In each pump two spiral seals close the gap between the tip of a fixed wrap and a hard-anodised plate that orbits on a 5 mm radius at 1,425 rpm, dry, at about 80 °C, for 12,000 hours; 3,000 are needed a year. Each lies in a groove 2.1 mm wide, whose centreline turns through 1,617° in half circles from 36 to 108 mm radius in 9 mm steps, centred by turns on the shaft and on a point 9 mm from it towards the inner end. The groove floor is 3.5 mm from the plate and the wrap tip 0.3 mm, foam on the floor gives 20 kPa when squeezed to 1.5 mm, gas pressure is higher on the inner side, the two grooves face each other and coincide seen along the shaft, and the seal must stay put while its scroll is fitted sideways.

The seal slides without oil at 0.005 × 149 = 0.75 m/s, so I use PTFE with 20% polyimide, which resists wear without scratching the plate as glass filler could. It is laser-cut from sheet. The outline runs straight through, so one piece fits both scrolls.

- **Thickness:** 3.5 mm less 1.5 mm of squeezed foam leaves 2 mm.
- **Width:** the strip is 1.5 mm wide and lies on the groove's outer wall, where the gas pushes it.
- **Lips:** 54 side lips, 0.4 mm thick and one every 30°, reach 0.15 mm past the inner wall when unbent. They spring against it and keep the seal in its groove during fitting.
- **End gap:** the strip is about 2,030 mm long. If it grows 80 × 10⁻⁶ per kelvin more than aluminium, 60 K adds 2,030 × 80 × 10⁻⁶ × 60 = 10 mm. It therefore stops 6° short, which is 11 mm at 108 mm radius.

Wear life remains to be tested.

The model, in build123d:

```python
"""Fixed tip seal."""

import math
from build123d import *

PITCH = 18
FIXED_R = 36
TIP_ANGLE = -110  # where the fixed wrap begins
FIXED_END = 1620
SEAL_W, SEAL_T, GROOVE_W, SEAL_SHORT = 1.5, 2, 2.1, 6  # a tip seal ends so many degrees short, to grow when warm
LIP_T, LIP_L, LIP_SLANT, LIP_GRIP, LIP_STEP = 0.4, 3, 18, 0.15, 30  # side lips hold it in its groove
FIXED_SEAL = (FIXED_R, 2, FIXED_END - 1)
Z = Vector(0, 0, 1)


def polar(r, angle, z=0):
    return Vector(r, 0, z).rotate(Axis.Z, angle)


def raised(outline, z0, z1, draft=0, mode=Mode.ADD, at=(Location(),)):
    """An outline drawn out from z0 to z1, narrowing by its draft, at one place or several."""
    solid = extrude(outline, abs(z1 - z0), dir=Z, taper=draft, mode=Mode.PRIVATE)
    solid = Pos(0, 0, z0) * (solid if z1 > z0 else solid.mirror(Plane.XY))
    return add([place * solid for place in at], mode=mode)


def rib(r0, r1, t):
    with BuildSketch() as s:
        with Locations(((r0 + r1) / 2, 0)):
            SlotOverall(r1 - r0, t)
    return s.sketch


def on_spiral(r, angle):
    half = math.floor(angle / 180)
    return polar(half % 2 * PITCH / 2, TIP_ANGLE) + polar(r + half * PITCH / 2, TIP_ANGLE - angle)


def spiral(r, start, end, width, hub=False):
    """A band with round ends along the wrap; with a hub, its outer flank goes one turn further in."""
    inner, outer, first = r - width / 2, r + width / 2, start - 360 * hub
    with BuildSketch() as s:
        with BuildLine():
            for flank, a in ((inner, start), (outer, first)):
                stops = [a, *range(180 * (a // 180 + 1), end, 180), end]
                for p, q in zip(stops, stops[1:]):
                    ThreePointArc(*(on_spiral(flank, t) for t in (p, (p + q) / 2, q)))
            TangentArc(on_spiral(inner, start), on_spiral(outer, first), tangent=polar(1, TIP_ANGLE - start + 90))
            TangentArc(on_spiral(inner, end), on_spiral(outer, end), tangent=polar(1, TIP_ANGLE - end - 90))
        make_face()
    return s.sketch


def seal_outline(r, start, end, grow=0):
    """A tip seal lies on its groove's outer wall. Its lips are drawn unbent, LIP_GRIP into the inner wall"""
    t = LIP_T + grow
    lip = Pos((LIP_T - GROOVE_W) / 2 - LIP_GRIP, 0) * Rot(0, 0, LIP_SLANT - 90) * rib(-t / 2, LIP_L + t / 2, t)
    with BuildSketch() as s:
        add(spiral(r + (GROOVE_W - SEAL_W) / 2, start, end - SEAL_SHORT, SEAL_W + grow))
        add([Pos(on_spiral(r, a)) * Rot(0, 0, TIP_ANGLE - a) * lip for a in range(end - 2 * SEAL_SHORT, start + SEAL_SHORT, -LIP_STEP)])
    return s.sketch


path = FIXED_SEAL

with BuildPart() as p:
    raised(seal_outline(*path), 0, SEAL_T)

result = p.part
```
